- Locates a downward-looking camera in a mapping drone's foam bay; the crew lifts the camera out by hand after a flight.
- Datum, mm: the camera's middle; x left, y aft.
- Camera: 59 (x) by 40.5 (y) by 30 high, 110 g, standing on its lens face.
- The cradle rests on a ledge 17 above that face.
- Bay walls: x ±49.7 from y -5.5 to 28.5, wider ahead of that.
- Two servos stand behind. Their front faces run from (±33, 38.5) to (±51, 43.5), with a mounting ear near x ±37 that stands 4.5 forward.
- A strapped battery closes the front.
- On the right, leads drop past as far aft as y -14.
- It comes out without tools. Landing shocks of 10 g; 300 a year.

Soft grip and tool-free removal both point to foam. The cradle is a flat outline cut by laser from 8 mm expanded polypropylene plank, which needs no mould.

It is a U, open toward the battery. The notch is 58 mm wide for a 59 mm camera, so each side squeezes by 0.5 mm, and 0.3 mm is left free behind. Outside, it is 100.2 mm wide in a 99.4 mm bay and holds by its own spring.

With its underside 17 mm above the lens face, its top comes at 25 mm. The camera stands 5 mm proud, enough for fingers to take hold.

Two wedges reach back to within 0.4 mm of the servos and support them from the front. They begin just outboard of the mounting ears. The right arm starts 6 mm further back than the left, which leaves the leads their way down.

CAD program (CadQuery, mm):

```python
"""Camera cradle. A push fit in the bay; hugs the camera, and backs the servos from the front. Origin on its underside, at the camera's middle in plan."""

import math
import cadquery as cq

SWEEP, HINGE_Y, HINGE_Z = 15, 250.5, 21.6
SERVO_U = 13
SERVO_V = -61.5
SERVO_L = 23
SERVO_END = 6
CAMERA_Y, CAMERA = 139.5, (59, 40.5, 30)
CRADLE_HALF, CRADLE_Y, CRADLE_T, CRADLE_GRIP = 50.1, (120, 126, 170), 8, 0.5      # the camera stands 5 mm proud of it, for the fingers
COS, SIN = math.cos(math.radians(SWEEP)), math.sin(math.radians(SWEEP))
SERVO_FRONT = SERVO_V + SERVO_END - SERVO_L


def swept(u, v=0, w=0, side=1):
    """A point by its place along, behind and above the elevon's swept hinge line, to which the servo is set square; y is from the aircraft's nose."""
    return side * (u * COS - v * SIN), HINGE_Y + u * SIN + v * COS, HINGE_Z + w


def plan(u, v):
    return swept(u, v)[:2]


def at_x(x, v):
    """Plan point where the line v behind the hinge crosses x."""
    return plan((x + v * SIN) / COS, v)


wedge = [(CRADLE_HALF - 12, CRADLE_Y[2]), plan(SERVO_U + 5, SERVO_FRONT - 0.4), at_x(CRADLE_HALF, SERVO_FRONT - 0.4)]
notch, back = CAMERA[0] / 2 - CRADLE_GRIP, CAMERA_Y + CAMERA[1] / 2 + 0.3
left = [(notch, back), (notch, CRADLE_Y[0]), (CRADLE_HALF, CRADLE_Y[0]), *wedge[::-1]]
right = [(-x, max(y, CRADLE_Y[1])) for x, y in left[::-1]]
cradle = (
    cq.Workplane("XY")
    .polyline([(x, y - CAMERA_Y) for x, y in left + right])
    .close()
    .extrude(CRADLE_T)
    .edges("|Z")
    .fillet(1.5)
)

result = cradle
```
